This is the outer half of a toy robot's hollow left leg, which is split on an upright fore-and-aft plane. The datum is the hip axis on that plane. A 4 mm hip pin passes through, with a head 6.6 mm across whose underside is 3.8 mm outside the split. A 3 mm ankle pin lies 85 mm below, where the leg enters a foot that gives 7.3 mm of room outside the split. A link, 6 mm wide and 4 mm thick, centred on the split, runs through the shin 25 mm behind the two pins and stays parallel to the leg as both swing 12° each way. The leg itself ends the swing, against the foot's arch in front and its instep behind. Two 0.9 mm wires come in through the inner half and leave for the foot at the split, just behind and below the ankle pin. Two 2.6 x 8 mm screws come from the inner half, at 13 mm behind and 55.5 below, and 16 behind and 67 below. The inner half has recesses, 0.8 mm deep and just over 5.2 mm wide, round them. Lifting the toy by this leg loads it with 9 N. Yearly need: 60,000.

Screws from the inner half leave the outside clean, so here they need only bosses. They are 5.2 mm wide and stand 0.8 mm past the split, where the other half's recesses locate them.

I mould it in ABS with 1.6 mm walls, drawn square to the split, and spray it silver. The hip pin's head sits in an 8 mm well on the outside. The well's floor is 3.6 mm from the split, so the head stays 0.2 mm clear and the leg swings freely.

At the foot the leg narrows to a tongue 7 mm deep, which leaves 0.3 mm to the foot, with a 6 mm radius about the ankle. The link moves 25 × (1 − cos 12°) = 0.5 mm toward the pins, so its slots at the top and bottom of the shin are 7.8 mm wide, with the extra room mostly in front. The thick ankle bar is cored out to keep its wall even.

The part in CadQuery (millimetres):

```python
"""Left leg outer. The split is x = 0, with x outward, -y forward and z up; the hip axis lies at y = -16, z = 119."""

import cadquery as cq
from math import acos, atan2, copysign, cos, degrees, radians, sin, tan

WALL = 1.6
DRAFT = 1.0
BOSS_DRAFT = 0.6
PAST = 1.5  # bodies run this far over the seam before they are trimmed
SIDE = "YZ"
PLAN = "XY"
PILOT_D = 2.1
BOSS_D = 5.2
SPIGOT = 0.8  # a boss enters the facing recess by this much
LEG_X = 37
HIP_Y, LINK_Y = -16, 9
HIP_Z = 119
ANKLE_Z = 34
THIGH = [(80, -28.5, 3.5, 13.5, 3), (96, -30, 2.5, 13.5, 3.5), (110, -29.5, 0, 12, 3.5), (120, -28.5, -4, 10, 3.5)]
THIGH_SIDE = [(-34, 78), (8, 78), (8, 100), (-3, 112, 20), (-9, 128.5, 9), (-27, 129.5, 11), (-34, 106)]
SHIN = [(43, -14, 15, 11.5, 1), (53, -15.5, 15, 12, 1.2), (62, -19.5, 15, 13, 1.8), (72, -26, 15.5, 15.5, 2.5), (84.5, -29.5, 16, 16.8, 3)]
SHIN_SIDE = [(-36, 84), (22, 84.5), (22, 46.6), (-4, 43.6), (-36, 43.6)]
THIGH_RIBS, STRAP_RIBS, STRAP_HALF = (91, 106.5), (98.5, 111.5, 122), 3.8
HIP_PANEL = [(-24.6, 109, 1), (-6.5, 109, 1), (-12, 126, 4), (-22, 126, 4)]
SHIN_GROOVES = (64.5, 69)
ANKLE_BAR, ANKLE_BAR_D, ANKLE_BAR_OUT = (-13, 48), 9, 23
CALF_DISC, CALF_DISC_D = (6, 60), 12
TONGUE_HALF, TONGUE_R, TONGUE_NOSE = 7, 6, (-19.8, 45.2)  # the nose meets the arch at one end of the stride, the shin the instep at the other
ANKLE_PIN_D = 3
LEG_SCREWS = [(-3, 63.5), (0, 52)]
HIP_PIN_D = 4
HIP_PIN_HEAD_X = 40.8
LINK_W = 6
LINK_HALF = 2


def polar(r, angle, centre=(0, 0)):
    return centre[0] + r * cos(radians(angle)), centre[1] + r * sin(radians(angle))


def rect(u0, u1, v0, v1, r=0):
    return [(u0, v0, r), (u1, v0, r), (u1, v1, r), (u0, v1, r)]


def inset(corners, by):
    """An outline of corners (u, v, radius) with every edge moved inward."""
    pts = [cq.Vector(c[0], c[1]) for c in corners]
    hand = copysign(1, sum(a.cross(b).z for a, b in zip(pts, pts[1:] + pts[:1])))
    moved = []
    for i, p in enumerate(pts):
        a, b = (p - pts[i - 1]).normalized(), (pts[(i + 1) % len(pts)] - p).normalized()
        q = p + cq.Vector(-a.y - b.y, a.x + b.x) * (hand * by / (1 + a.dot(b)))
        r = corners[i][2] if len(corners[i]) > 2 else 0
        moved.append((q.x, q.y, r and max(r - by * copysign(1, a.cross(b).z * hand), 0.4 * r)))
    return moved


def outline(corners, on=PLAN, at=0):
    """A closed wire through corners (u, v, radius) on a plane."""
    n, pts = len(corners), [cq.Vector(c[0], c[1]) for c in corners]
    ways = [(pts[(i + 1) % n] - pts[i]).normalized() for i in range(n)]
    half = [acos(max(-1, min(1, ways[i - 1].dot(ways[i])))) / 2 for i in range(n)]
    want = [(c[2] if len(c) > 2 else 0) * tan(h) for c, h in zip(corners, half)]
    room = [min(1, 0.94 * (pts[(i + 1) % n] - pts[i]).Length / max(want[i] + want[(i + 1) % n], 1e-9)) for i in range(n)]
    reach = [want[i] * min(room[i - 1], room[i]) for i in range(n)]
    starts = [p - ways[i - 1] * reach[i] for i, p in enumerate(pts)]
    path = cq.Workplane(on).workplane(offset=at).moveTo(starts[0].x, starts[0].y)
    for i, p in enumerate(pts):
        if reach[i]:
            crown = p + (ways[i] - ways[i - 1]).normalized() * (reach[i] * tan(half[i] / 2))
            path = path.threePointArc(crown, p + ways[i] * reach[i])
        if i < n - 1:
            path = path.lineTo(starts[i + 1].x, starts[i + 1].y)
    return path.close()


def lofted(sections):
    """One solid through a run of sections, smooth if there are more than two."""
    return cq.Workplane(obj=cq.Solid.makeLoft([s.val() for s in sections], len(sections) == 2))


def slab(corners, lo, hi, draft=DRAFT):
    """A side outline drawn from lo to hi, narrowing by the draft."""
    far = inset(corners, abs(hi - lo) * tan(radians(draft)))
    return lofted([outline(corners, SIDE, lo), outline(far, SIDE, hi)])


def rod(at, lo, hi, d, draft):
    """A round of diameter d at lo that narrows toward hi by the draft (widens, if it is negative)."""
    way, high = copysign(1, hi - lo), abs(hi - lo)
    base = cq.Plane(origin=(lo, *at), xDir=(0, 3, 2 * way), normal=(way, 0, 0))
    cone = cq.Solid.makeCone(d / 2, d / 2 - high * tan(radians(draft)), high)
    return cq.Workplane(obj=cone.moved(cq.Location(base)))


def bore(at, mouth, end, d):
    """A cored hole of diameter d at its end, which opens toward its mouth by the draft."""
    return rod(at, end, mouth, d, -BOSS_DRAFT)


def pilot(at, mouth, end, d=PILOT_D):
    """A cored hole for a tapping screw, of diameter d where the thread grips."""
    return rod(at, mouth, end, d + 0.08, BOSS_DRAFT)


def turned(profile, at):
    """A profile of corners (r, height, radius) turned about an axis along x."""
    plane = cq.Plane(origin=(0, *at), xDir=(0, 3, 2), normal=(0, 2, -3))
    return outline(profile, plane).revolve(360, (0, 0, 0), (0, 1, 0))


def strip(a, b, wide, r=0):
    """The outline of a bar from a to b."""
    angle = degrees(atan2(b[1] - a[1], b[0] - a[0]))
    return [(*polar(wide / 2, angle + turn, end), r) for end, turn in ((a, 90), (a, -90), (b, -90), (b, 90))]


def screw_boss(at, top, foot=-SPIGOT, d=BOSS_D):
    return rod(at, foot, top, d, -BOSS_DRAFT)


def over_seam(corners, t):
    """A half plan moved inward, but for its edge beyond the seam."""
    return [(-PAST - abs(t) if old[0] == -PAST else new[0], *new[1:]) for old, new in zip(corners, inset(corners, t))]


def leg_section(row, t):
    z, front, back, half, set_back = row
    return outline(over_seam([(-PAST, front), (half * 0.55, front + set_back * 0.3, 25), (half, front + set_back, 1.5), (half - 0.5, back - 1.5, 3), (-PAST, back)], t), PLAN, z)


def thigh_body(t=0):
    z, *top = THIGH[-1]
    rows = [*THIGH, (z + 12, top[0] + 1.5, top[1] - 2, top[2] - 4, top[3])]
    return lofted([leg_section(row, t) for row in rows]).intersect(slab(inset(THIGH_SIDE, t), -4, 22, 2))


def shin_body(t=0):
    rows = [(SHIN[0][0] - 4, *SHIN[0][1:]), *SHIN[1:-1], (SHIN[-1][0] + 2, *SHIN[-1][1:])]
    return lofted([leg_section(row, t) for row in rows]).intersect(slab(inset(SHIN_SIDE, t), -4, 22))


def tongue_body(t=0):
    corners = [(HIP_Y - TONGUE_R, ANKLE_Z - TONGUE_R, TONGUE_R), (HIP_Y + 8, ANKLE_Z - TONGUE_R, 4), (HIP_Y + 10, 50), (HIP_Y + 3, 50), (*TONGUE_NOSE, 3)]
    return slab(inset(corners, t), -PAST - t, TONGUE_HALF - t)


def leg_body(t=0):
    return shin_body(t).union(thigh_body(t), clean=False).union(tongue_body(t), clean=False)


def leg_trim():
    """The strap down the thigh, its ribs, the ankle bar, the panel round the hip and the calf's disc."""
    strap = thigh_body(-1).intersect(slab(rect(-36, -12, 83, 134), -3, STRAP_HALF))
    loops = [thigh_body(-1.9).intersect(slab(rect(-36, -22, z - 1.2, z + 1.2), -2.5, STRAP_HALF + 0.5, 2)) for z in STRAP_RIBS]
    ribs = [thigh_body(-0.8).intersect(slab(rect(-36, 1, z - 1.1, z + 1.1), -2, 20)) for z in THIGH_RIBS]
    bar = turned([(0, -1), (ANKLE_BAR_D / 2 + 0.2, -1), (ANKLE_BAR_D / 2 - 0.2, ANKLE_BAR_OUT, 1.2), (0, ANKLE_BAR_OUT)], ANKLE_BAR)
    disc = turned([(0, 11), (CALF_DISC_D / 2, 11), (CALF_DISC_D / 2 - 0.2, 17, 0.8), (0, 17)], CALF_DISC)
    panel = thigh_body(-1.1).intersect(slab(HIP_PANEL, 5, 20, 2))
    return [strap, *loops, *ribs, bar, disc, panel]


def shin_grooves():
    under = shin_body(0.5)
    return [slab([(-36, z - 1.4), (-14, z - 0.4), (13, z + 9.6), (13, z + 10.4), (-14, z + 0.4), (-36, z - 0.6)], -1, 20, -BOSS_DRAFT).cut(under) for z in SHIN_GROOVES]


def leg_notches():
    """The ways of the rear link through the shin, and of the wires into the foot."""
    link = lambda z0, z1: slab(rect(LINK_Y - LINK_W / 2 - 1.2, LINK_Y + LINK_W / 2 + 0.6, z0, z1), -2, LINK_HALF + 0.4)
    return [link(79, 88), link(42, 51), slab(strip((HIP_Y + 4, ANKLE_Z - 3), (HIP_Y + 7, ANKLE_Z - 7.5), 3), -2, 1.5)]


def leg_hollows(t):
    return [rod(ANKLE_BAR, -1, ANKLE_BAR_OUT - t, ANKLE_BAR_D - 2 * t, BOSS_DRAFT), rod(CALF_DISC, 9, 17 - t, CALF_DISC_D - 2 * t - 0.4, DRAFT)]


def leg_half():
    hip, ankle = (HIP_Y, HIP_Z), (HIP_Y, ANKLE_Z)
    inner = [rod(hip, 0, 20, 10.6, -2), rod(ankle, 0, 10, 5.8, -BOSS_DRAFT), *[screw_boss(at, 20) for at in LEG_SCREWS]]
    holes = [
        bore(hip, -1, 5, HIP_PIN_D + 0.15),
        bore(ankle, -1, TONGUE_HALF + 1, ANKLE_PIN_D + 0.15),
        rod(hip, HIP_PIN_HEAD_X - LEG_X - 0.2, 20, 8, -2),
        *[pilot(at, -2, 10) for at in LEG_SCREWS],
    ]
    leg = leg_body()
    for trim in leg_trim():
        leg = leg.union(trim)
    leg = leg.cut(cq.Workplane(SIDE).workplane(offset=-400).rect(800, 800).extrude(400))
    for groove in shin_grooves():
        leg = leg.cut(groove)
    leg = leg.cut(leg_body(WALL))
    for hollow in leg_hollows(WALL):
        leg = leg.cut(hollow)
    within = leg_body(WALL / 2)
    for part in inner:
        leg = leg.union(part.intersect(within))
    for hole in [*leg_notches(), *holes]:
        leg = leg.cut(hole)
    return leg


result = leg_half()
```
